The outer skin of a robotic mower is also its bumper. Datum: ground under the rear axle's middle; nose -y; mm.

- Four ball studs screw in from below at (±50,-305) and (±105,20), seats z 205. Each hangs in an open box 29 wide, 39 long inside, centred 3 behind the stud, rim z 207.5.
- Travel: 14 back, 8 forward, 6 sideways, ended in those boxes; 78 N.
- Tyres: diameter 203, axis z 101.5, x 168 to 200.
- Stop bezel: 122.6x58.6 at (0,-22), top z 232; controls ahead of it to y -237.
- Lid: pins 3 mm, y -268, z 230.5, x ±38.5 to ±52.5; magnets 6x2 at (±64.5,-80).
- Charging socket: mouth 110 wide, z 141 to 184; fixings (±16,-436), z 174.
- Sensing magnet 15x5: (0,-391), z 169.5.
- Shoulder trim: fixings (±116,-175), (±112,-295), (±92,-430), (±38,-444).
- Carrying handle at the tail, which does not move with the skin: 124 wide, to y 109.5, top z 184.
- Badge 66x19, glued on the roof: middle (0,-408).
- Limits 450 wide, 290 high. Sun, rain. 20,000 a year.

This part takes most of the knocks and the sun, so it is ASA with a 3.2 mm wall. Creases and facets stiffen the large faces without ribs that would show. A bead along the lower edge stiffens the part that strikes first.

Each stud screws into a 10.5 mm boss with a cross of ribs 17 mm in span. The cross reaches 2.5 mm into the box below it and meets the walls after 6 mm sideways, 14 back and 8 forward. The stops therefore sit beside the studs and need no extra pieces.

The panel opening is 136 mm wide at the stop bezel. That leaves 6.7 mm a side for the 6 mm travel. The arches are cut larger than the tyres for the same reason, and the tail is open low down.

Cups and bosses under the roof take the trim, socket and magnets. They all point down, so one core forms their outsides with the inside and the arches. Slides form only the mouth and the holes for the lid's pins.

The part in FreeCAD (millimetres):

```python
"""Shell."""

import math
import FreeCAD as App
import Part
from FreeCAD import Vector

CORNER_R = 1.5
ROOT_R = 0.7
SMALL_ROOT_R = 0.5
SHELL_WALL = 3.2
LIP_Z, LIP_RISE = 75, 1.5  # the lower edge has this height at the axle and falls a little toward the nose
BEAD_HALF, BEAD_HIGH = [(0, -506, 700), (91, -501, 180), (180, -467, 36), (202, -168, 3)], 7
HULL_HALF = {  # height: plan of the nose and the upper sides
    50: [(0, -502, 700), (68, -499, 100), (139, -463, 12), (166, -160, 200), (160, 116, 24)],
    260: [(0, -477, 700), (66, -474, 100), (131, -438, 12), (158, -160, 200), (152, 106, 24)],
}
ROOF_ROWS = [  # y; height at the middle, at the crease and at the shoulder; x and height of the edge
    (-520, 187, 183, 168, 126, 153), (-408, 211, 208, 194, 134, 174), (-267, 228, 225, 219, 147, 202), (-140, 236, 234, 231, 157, 222),
    (0, 238, 236, 233, 155, 226), (130, 222, 220, 218, 152, 212),
]
CREASE_X, SHOULDER_X, HULL_EDGE = 64, 98, 9
CHEEK_FACET = [(74, -483, 176), (138, -454, 134), (133, -440, 166)]
JAW_FACET = [(134, -450, 134), (116, -473, 92), (141, -448, 92)]
BROW_FACET = [(-50, -485, 189), (50, -485, 189), (0, -470, 202)]
FLANK_HALF = {  # height: plan of the bumper and the front fenders
    50: [(0, -509, 700), (90, -504, 180), (179, -471, 32), (203, -150, 0)],
    220: [(0, -430, 700), (82, -424, 180), (154, -394, 22), (180, -150, 0)],
}
FLANK_TOP = [(168, -434, 142), (136, -432, 158), (160, -168, 209)]
FLANK_EDGE, FLANK_INNER = 6, (112, 125)  # above that height the flank starts that far from the middle
SCOOP = {  # side wall and outside: (x, y, z) of the ledge's rear end, its front end and the top of the ramp
    "in": [(176, -100, 118), (168, -236, 118), (151, -385, 228)],
    "out": [(216, -100, 98), (208, -266, 98), (191, -415, 208)],
}
NOTCH, NOTCH_Z = [(122, -461), (141, -454), (144, -500), (116, -500)], 97
CHIN_HALF = {50: [(0, -507, 700), (70, -504, 180), (125, -486, 5), (125, -440, 5)], 125: [(0, -503, 700), (70, -500, 180), (122, -482, 5), (122, -444, 5)]}
CHIN_PANEL = {-515: [(47, 96, 6), (88, 52, 1)], -470: [(58, 116, 6), (120, 52, 1)]}
FENDER = {  # x: side profile (y, z, radius)
    62: [(-84, 50, 0), (-78, 190, 120), (-68, 231, 14), (-15, 235, 200), (66, 228, 30), (96, 205, 30), (104, 50, 0)],
    155: [(-170, 50, 0), (-162, 190, 100), (-144, 242, 22), (-30, 250, 300), (76, 242, 34), (111, 208, 34), (119, 50, 0)],
    210: [(-182, 50, 0), (-168, 185, 100), (-146, 224, 26), (-30, 232, 300), (66, 225, 30), (100, 196, 30), (112, 50, 0)],
}
FENDER_SIDE = [(203, -170, 70), (197, -150, 220), (189, 90, 70)]  # it leans in toward the top and toward the tail
FENDER_CROWN, FENDER_EDGE = 24, 5
ARCH = [(-156, 40, 0), (-136, 182, 100), (-118, 218, 20), (-25, 226, 300), (62, 220, 26), (92, 192, 26), (104, 40, 0)]
TAIL_Y, TAIL_Z, TAIL_NOTCH = 45, 158, (72, 190)  # behind and below this the tail is open, and notched round the handle
MOUTH_HALF = [(54, 184, 8), (55, 166, 20), (46, 141, 6)]
PANEL_HALF = [(42, -256, 8), (59, -170, 60), (59, -74, 4), (68, -66, 4), (68, 48, 12)]  # opening over the panel
PANEL_RIM_Z = 218
VALLEYS = [  # the middle of each crease that is rounded outside
    (187, -309, 77), (148, -301, 183), (164, -275, 147), (170, -201, 118),  # over the bead, under the shoulder and round the scoop
    (170, -167, 146), (167, -161, 188), (183, -171, 113), (195, -175, 94), (141, 106, 206),  # up the fender's front and its tail
    (66, -491, 92), (16, -495, 105), (121, -465, 102), (127, -461, 97), (135, -456, 97),  # round the chin and in the notch
]
INNER_CREASES = [  # and inside
    (188, -309, 72), (159, -235, 190), (176, -287, 135), (187, -209, 104),  # behind the bead, the flank and the scoop
    (66, -497, 83), (15, -500, 99), (16, -481, 188), (131, -463, 94), (133, -446, 141), (133, -442, 155), (133, -447, 129),  # behind the chin, the brow, the notch and the jaw
]
TAIL_VALLEY = [(123, 90, 222)], (103, 143)  # the middles, and the x between which it is rounded
CHEEK_CREASE = [(96, -459, 179), (82, -468, 183), (113, -449, 171)], (71, 126)
DECK_RIBS = [(80, y) for y in (-60, -100, -140, -180)]
TRIM_SEAT = 1.2
SEAM = 0.4
TRIM_HALF = [(0, -430, 250), (72, -413, 8), (86, -300, 300), (89, -102, 6), (154, -160, 6), (130, -437, 16), (72, -473, 20), (56, -476, 4), (47, -468, 12), (0, -466, 300)]
TRIM_SCREWS, TRIM_BOSS_DROP = [(116, -175), (112, -295), (92, -430), (38, -444)], 9
LID_PIVOT = (-268, 230.5)
LID_EAR_X = 45.5
LID_EAR_WIDE = 4.6
LID_PIN = (3, 14)
LID_MAGNET, LID_MAGNET_AT = (6, 2), (64.5, -80)
BADGE_Y = -408
SOCKET_SCREW, SOCKET_TAB_Z = (16, -436), 174
BIG, SMALL, TINY = 3.9, 2.9, 2.2
PILOT = {BIG: 3.1, SMALL: 2.3, TINY: 1.75}
CLEAR = {BIG: 4.5, SMALL: 3.4, 4: 4.5}
COVER_Z = 164
SENSOR_AT = (0, -391, 150)
MOUNTS = [(50, -305), (105, 20)]
MOUNT_BOSS = (10.5, 17)
STUD_Z = 205
BUMP_MAGNET = (15, 5)
BUMP_MAGNET_Z = COVER_Z + 5.5


def mirrored(half):
    """A whole outline from its right half."""
    return [*half, *((-u, v, r) for u, v, r in reversed(half) if u)]


def rounded(corners, inset, plane):
    """A closed outline through corners (u, v, radius), moved in by inset."""
    points = [Vector(c[0], c[1], 0) for c in corners]
    hand = math.copysign(1, sum(a.cross(b).z for a, b in zip(points, points[1:] + points[:1])))
    bends = []
    for k, corner in enumerate(corners):
        come, go = (points[k] - points[k - 1]).normalize(), (points[(k + 1) % len(points)] - points[k]).normalize()
        turn = math.atan2(come.cross(go).z, come.dot(go))
        left = Vector(-come.y - go.y, come.x + go.x, 0).normalize()
        tip = points[k] + left * (hand * inset / math.cos(turn / 2))
        radius = max(corner[2] - inset * hand * math.copysign(1, turn), 0.3) if corner[2] else 0
        leg, sag = radius * abs(math.tan(turn / 2)), radius * (1 / math.cos(turn / 2) - 1)
        bends.append([plane.multVec(p) for p in (tip - come * leg, tip + left * math.copysign(sag, turn), tip + go * leg)])
    outline = []
    for bend, after, corner in zip(bends, bends[1:] + bends[:1], corners):
        if corner[2]:
            outline.append(Part.Arc(*bend).toShape())
        outline.append(Part.LineSegment(bend[2], after[0]).toShape())
    return Part.Wire(outline)


def placed(origin, x_dir, z_dir):
    """The plane at origin with that x direction and that normal."""
    return App.Placement(origin, App.Rotation(x_dir, z_dir.cross(x_dir), z_dir, "ZXY"))


def level(z):
    return App.Placement(Vector(0, 0, z), App.Rotation())


def across(y):
    """The plane at y, with u = x and v = z."""
    return App.Placement(Vector(0, y, 0), App.Rotation(Vector(1, 0, 0), 90))


def along(x):
    """The plane at x, with u = y and v = z."""
    return App.Placement(Vector(x, 0, 0), App.Rotation(Vector(1, 1, 1), 120))


def prism(corners, start, end, draft=0.0, inset=0.0, planes=level):
    """An outline drawn from start to end; it narrows by the draft on the way."""
    lean = abs(end - start) * math.tan(math.radians(draft))
    if not draft:
        return Part.Face(rounded(corners, inset, planes(start))).extrude(planes(end).Base - planes(start).Base)
    return Part.makeLoft([rounded(corners, inset, planes(start)), rounded(corners, inset + lean, planes(end))], True, True)


def oblong(width, length, radius=0.0, x=0.0, y=0.0):
    return [(x + i * width / 2, y + j * length / 2, radius) for i, j in ((-1, -1), (1, -1), (1, 1), (-1, 1))]


def post(d, start, end, x=0.0, y=0.0, draft=0.0, planes=level):
    """A round pin or hole, d across at start; it narrows by the draft toward end."""
    plane = planes(start)
    way = planes(end).Base - plane.Base
    foot = placed(plane.multVec(Vector(x, y, 0)), plane.Rotation.multVec(Vector(1, 0, 0)), way)
    if draft:
        pin = Part.makeCone(d / 2, d / 2 - way.Length * math.tan(math.radians(draft)), way.Length)
    else:
        pin = Part.makeCylinder(d / 2, way.Length)
    return pin.transformed(foot.toMatrix())


def pilot(screw, mouth, end, x=0.0, y=0.0):
    """A moulded hole for a thread-forming screw."""
    return post(PILOT[screw] + 0.12, mouth + math.copysign(1, mouth - end), end, x, y, 0.6)


def facet(points, inset=0.0):
    """The plane through three points, facing up, lowered by inset."""
    a, b, c = (Vector(*p) for p in points)
    normal = (b - a).cross(c - a).normalize()
    normal = normal * math.copysign(1, normal.z)
    return App.Placement(a - normal * inset, App.Rotation(Vector(0, 0, 1), normal))


def above(plane):
    """A block that fills the room over a plane."""
    return Part.makeBox(2000, 2000, 1000, Vector(-1000, -1000, 0)).transformed(plane.toMatrix())


def merged(shape):
    """The shape with the pieces of each face and edge joined."""
    unify = Part.ShapeUpgrade.UnifySameDomain(shape, True, True, True)
    unify.build()
    return unify.shape()


def edges(shape):
    return [e for e in shape.Edges if not e.Degenerated]


def middle(edge):
    return edge.valueAt(edge.getParameterByLength(edge.Length / 2))


def spots(edge):
    """The start, the middle and the end of an edge."""
    return [edge.valueAt(edge.FirstParameter), middle(edge), edge.valueAt(edge.LastParameter)]


def on_face(shape, test):
    return [e for e in edges(shape) if all(test(p) for p in spots(e))]


def on_plane(shape, plane):
    way = plane.inverse()
    return on_face(shape, lambda p: abs(way.multVec(p).z) < 0.01)


def picked(shape, middles):
    return [min(edges(shape), key=lambda e: (middle(e) - Vector(*point)).Length) for point in middles]


def softened(body, z, radius):
    """The body with its edges at that height rounded."""
    return body.makeFillet(radius, on_plane(body, level(z)))


def rib(a, b, start, end, thick=1.8, draft=0.7):
    """A rib from a to b in plan; thick at start."""
    a, b = Vector(a[0], a[1], 0), Vector(b[0], b[1], 0)
    way = b - a
    web = prism(oblong(way.Length, thick), start, end, draft)
    return web.rotated(Vector(), Vector(0, 0, 1), math.degrees(math.atan2(way.y, way.x))).translated((a + b) * 0.5)


LIP_PLANE = App.Placement(Vector(0, 0, LIP_Z), App.Rotation(Vector(1, 0, 0), LIP_RISE))


def roof(inset):
    sections = []
    for y, top_z, crease, shoulder, edge_x, edge in ROOF_ROWS:
        top = [(0, top_z, 500), (CREASE_X, crease, 30), (SHOULDER_X, shoulder, 70), (edge_x, edge, HULL_EDGE), (edge_x + 30, edge - 60, 0), (edge_x + 30, 20, 0)]
        sections.append(rounded(mirrored(top), inset, across(y)))
    return Part.makeLoft(sections, True, False, False, 8)


OUTER_ROOF = roof(0)


def roof_z(x, y):
    line = Part.makeLine(Vector(x + 0.01, y, 0), Vector(x + 0.01, y, 400))
    return max(v.Z for v in OUTER_ROOF.common(line).Vertexes)


def walls(plans, inset):
    return Part.makeLoft([rounded(mirrored(half), inset, level(z)) for z, half in plans.items()], True, True)


def trim_zone(grow):
    """What the trim covers: both shoulders and the band between them."""
    return prism(mirrored(TRIM_HALF), 140, 260, inset=-grow)


def hull(inset):
    body = walls(HULL_HALF, inset).common(above(along(0)))
    for points in (BROW_FACET, CHEEK_FACET, JAW_FACET):
        body = body.cut(above(facet(points, inset)))
    body = merged(body.common(roof(inset)))
    trim = merged(trim_zone(SEAM + inset).cut(roof(inset + TRIM_SEAT)))
    return merged(body.cut(trim.Solids))


def flank(inset):
    """Bumper and front fender, with a scoop ahead of the wheel."""
    top = facet(FLANK_TOP, inset)
    body = merged(walls(FLANK_HALF, inset * 1.06).common(above(along(0))).cut(above(top)))
    rim = [e for e in on_plane(body, top) if middle(e).x > 1 and middle(e).y < -200]
    body = merged(body.makeFillet(FLANK_EDGE - inset, rim))
    body = body.cut(prism(oblong(2 * (FLANK_INNER[0] + inset), 600, 0, 0, -300), FLANK_INNER[1] - inset, 280))
    shifts = [Vector(-1, way, -1.15) * inset for way in (0, -0.4, -0.4)]
    sections = []
    for corners in SCOOP.values():
        a, b, c = (Vector(*p) + shift for p, shift in zip(corners, shifts))
        face = placed(a, b - a, (b - a).cross(c - a))
        ledge, ramp = face.inverse().multVec(b), face.inverse().multVec(c)
        sections.append(rounded([(0, 0, 0), (ledge.x, 0, 6 + inset), (ramp.x, ramp.y, 0), (0, ramp.y, 0)], 0, face))
    body = body.cut(Part.makeLoft(sections, True, True))
    return merged(body.cut(prism([(x, y, 2) for x, y in NOTCH], NOTCH_Z - inset, 170, -4, -inset)))


def chin(inset):
    panel = Part.makeLoft([rounded(mirrored(half), inset * 1.08, across(y)) for y, half in CHIN_PANEL.items()], True, True)
    return merged(panel.common(walls(CHIN_HALF, inset)).common(above(along(0))))


def bead(inset):
    """The rim along the lower edge."""
    steps = ((-4, -0.4), (BEAD_HIGH - inset * 0.7, 0), (BEAD_HIGH + 6 - inset * 0.7, 10))
    rim = Part.makeLoft([rounded(mirrored(BEAD_HALF), step + inset, LIP_PLANE * level(z)) for z, step in steps], True, True)
    return merged(rim.common(above(along(0))))


def fender(inset):
    body = merged(Part.makeLoft([rounded(profile, inset * 1.1, along(x)) for x, profile in FENDER.items()], True, True))
    crown = list(FENDER)[1]
    body = merged(body.makeFillet(FENDER_CROWN - inset, [e for e in on_plane(body, along(crown)) if middle(e).z > 60]))
    side = facet(FENDER_SIDE, inset)
    body = merged(body.cut(above(side)))
    return merged(body.makeFillet(FENDER_EDGE - inset, [e for e in on_plane(body, side) if middle(e).z > 60]))


def blended(body, middles, ends):
    """The body with one crease rounded, short of the corners in which it ends."""
    (_, y, z), (near, far) = middles[0], ends
    zone = prism(oblong(far - near, 80, 0, (near + far) / 2, y), z - 20, z + 30)
    patch = merged(body.common(zone))
    return merged(merged(body.cut(zone)).fuse(patch.makeFillet(CORNER_R, picked(patch, middles))))


def skin(inset):
    body = merged(fender(inset).fuse([hull(inset), flank(inset), chin(inset), bead(inset)]))
    body = merged(body.makeFillet(CORNER_R, picked(body, INNER_CREASES if inset else VALLEYS)))
    return blended(body, *(CHEEK_CREASE if inset else TAIL_VALLEY))


def arch():
    return prism(ARCH, 168, 300, -3, planes=along)


def tail_opening():
    half, top = TAIL_NOTCH
    notch = prism(mirrored([(half + 2, TAIL_Z - 8, 0), (half, top, 8)]), TAIL_Y + 40, 250, planes=across)
    return prism([(TAIL_Y - 10, 30, 0), (TAIL_Y, TAIL_Z, 12), (250, TAIL_Z, 0), (250, 30, 0)], -5, 300, planes=along).fuse(notch)


def mouth_opening():
    return prism(mirrored(MOUTH_HALF), -505, -470, 1, -0.55, across)


def panel_opening():
    return prism(mirrored(PANEL_HALF), PANEL_RIM_Z - 1, 262, -1)


def trim_bosses():
    """x, y and the height of the foot of each boss on the right."""
    return [(x, y, round(roof_z(x, y) - TRIM_BOSS_DROP)) for x, y in TRIM_SCREWS]


def badge_plane():
    front, back = (Vector(0, y, roof_z(0, y) + 0.3) for y in (BADGE_Y - 8, BADGE_Y + 8))
    return placed((front + back) * 0.5, Vector(1, 0, 0), Vector(1, 0, 0).cross(back - front))


def lid_pin_hole():
    return post(LID_PIN[0], LID_EAR_X - 3, LID_EAR_X + 16, *LID_PIVOT, planes=along)


def lid_catch_z():
    return round(roof_z(*LID_MAGNET_AT), 1)


def mount_boss(x, y):
    """It takes a ball stud; its four ribs meet the mount's housing at the end of the shell's travel."""
    boss, span = MOUNT_BOSS
    web = rib((-span / 2, 0), (span / 2, 0), STUD_Z, 260, 1.6, -0.6)
    body = merged(post(boss, STUD_Z, 260, draft=-0.6).fuse([web, web.rotated(Vector(), Vector(0, 0, 1), 90)]))
    roots = []
    for e in edges(body):
        p = middle(e)
        if STUD_Z + 1 < p.z < 259 and math.hypot(p.x, p.y) < boss / 2 + 1:
            roots.append(e)
    return merged(body.makeFillet(ROOT_R, roots)).translated(Vector(x, y, 0))


def on_roof(edge):
    """Whether an edge of what hangs in the shell runs along the roof."""
    start, half_way, end = spots(edge)
    return abs(start.z - end.z) < 0.7 * edge.Length and abs(half_way.z - PANEL_RIM_Z) > 0.01 and half_way.z > SOCKET_TAB_Z + 2


def is_new(edge, old):
    """Whether no old edge runs along this one or crosses it."""
    box = edge.BoundBox
    box.enlarge(0.1)
    near = [e for e in old if box.intersect(e.BoundBox)]
    if not near:
        return True
    pieces = edge.cut(near).Edges
    return len(pieces) == 1 and abs(pieces[0].Length - edge.Length) < 0.01


def shell_room():
    """The room under the skin."""
    # from its roof hang cups for the trim, bosses for the socket, the magnets and the mounts, a rib under the hinge and the rim of the panel opening
    hanging = [*(post(11, z - 2, 250, x, y, -1) for x, y, z in trim_bosses()), *(mount_boss(x, y) for x, y in MOUNTS)]
    hanging.append(rib((LID_EAR_X, LID_PIVOT[0] + 8), (LID_EAR_X, LID_PIVOT[0] - 22), PANEL_RIM_Z - 3, 240, 1.8, -0.7))
    hanging += [post(6.5, SOCKET_TAB_Z, 250, *SOCKET_SCREW, -1), rib(SOCKET_SCREW, (SOCKET_SCREW[0], SOCKET_SCREW[1] + 14), 215, SOCKET_TAB_Z + 1, 2.4)]
    hanging += [post(BUMP_MAGNET[0] + 3.4, BUMP_MAGNET_Z, 250, 0, SENSOR_AT[1], -0.6), prism(mirrored(PANEL_HALF), PANEL_RIM_Z, 262, -2, -1.8)]
    body = skin(SHELL_WALL)
    tail = [e for e in on_face(body, lambda p: p.y > 100 and p.z > 210) if middle(e).x > 1]
    body = merged(body.makeFillet(CORNER_R, tail))
    room = merged(body.cut(hanging))
    old = [e for shape in (body, *hanging) for e in edges(shape)]
    roots = [e for e in edges(room) if middle(e).x > 0.1 and on_roof(e) and is_new(e, old)]
    room = merged(room.makeFillet(SMALL_ROOT_R, roots))
    return merged(room.cut(post(LID_MAGNET[0] + 4, lid_catch_z() - 1.5, lid_catch_z() - 4.4, *LID_MAGNET_AT, 1)))


def half_shell():
    shell = merged(skin(0).cut(shell_room().Solids))
    shell = merged(shell.common(above(LIP_PLANE)))
    # on the roof: ears for the lid, the badge's pad and the small ribs beside the lid
    (py, pz), foot = LID_PIVOT, round(roof_z(LID_EAR_X, LID_PIVOT[0])) - 2
    ear = prism([(py - 4.4, foot, 0), (py + 4.2, foot, 0), (py + 4, pz + 4, 3.8), (py - 4, pz + 4, 3.8)], LID_EAR_X - 4, LID_EAR_X + 4, planes=along)
    features = [ear.common(prism(oblong(LID_EAR_WIDE + 0.2, 12, 0, LID_EAR_X, py), foot, pz + 5, 1))]
    features.append(prism(oblong(22, 15, 0, 11), -2.4, 0).transformed(badge_plane().toMatrix()))
    features += [prism(oblong(10, 3.4, 1.2, x, y), roof_z(x, y) - 1.2, roof_z(x, y) + 3.6, 10) for x, y in DECK_RIBS]
    shell = merged(shell.fuse(features))
    holes = [arch(), tail_opening(), mouth_opening(), panel_opening(), lid_pin_hole(), post(LID_MAGNET[0] + 0.1, lid_catch_z() - 0.2 - LID_MAGNET[1], 250, *LID_MAGNET_AT)]
    holes += [cut for x, y, z in trim_bosses() for cut in (post(7.2, z, 260, x, y, -1), post(CLEAR[SMALL], z - 3, z + 1, x, y))]
    holes.append(pilot(SMALL, SOCKET_TAB_Z, SOCKET_TAB_Z + 21, *SOCKET_SCREW))
    holes += [softened(post(4.5, STUD_Z - 1, top, x, y, 0.6), top, ROOT_R) for (x, y), top in zip(MOUNTS, (roof_z(*MOUNTS[0]) - 3, 234))]
    end = roof_z(0, SENSOR_AT[1]) - 4.5
    holes += [post(BUMP_MAGNET[0] + 0.1, BUMP_MAGNET_Z - 1, BUMP_MAGNET_Z + BUMP_MAGNET[1], 0, SENSOR_AT[1]), softened(post(BUMP_MAGNET[0] - 1, BUMP_MAGNET_Z, end, 0, SENSOR_AT[1], 0.6), end, CORNER_R)]
    return merged(shell.cut(holes))


half = half_shell()
result = merged(half.fuse(half.mirror(Vector(0, 0, 0), Vector(1, 0, 0))))
Part.show(result)
```
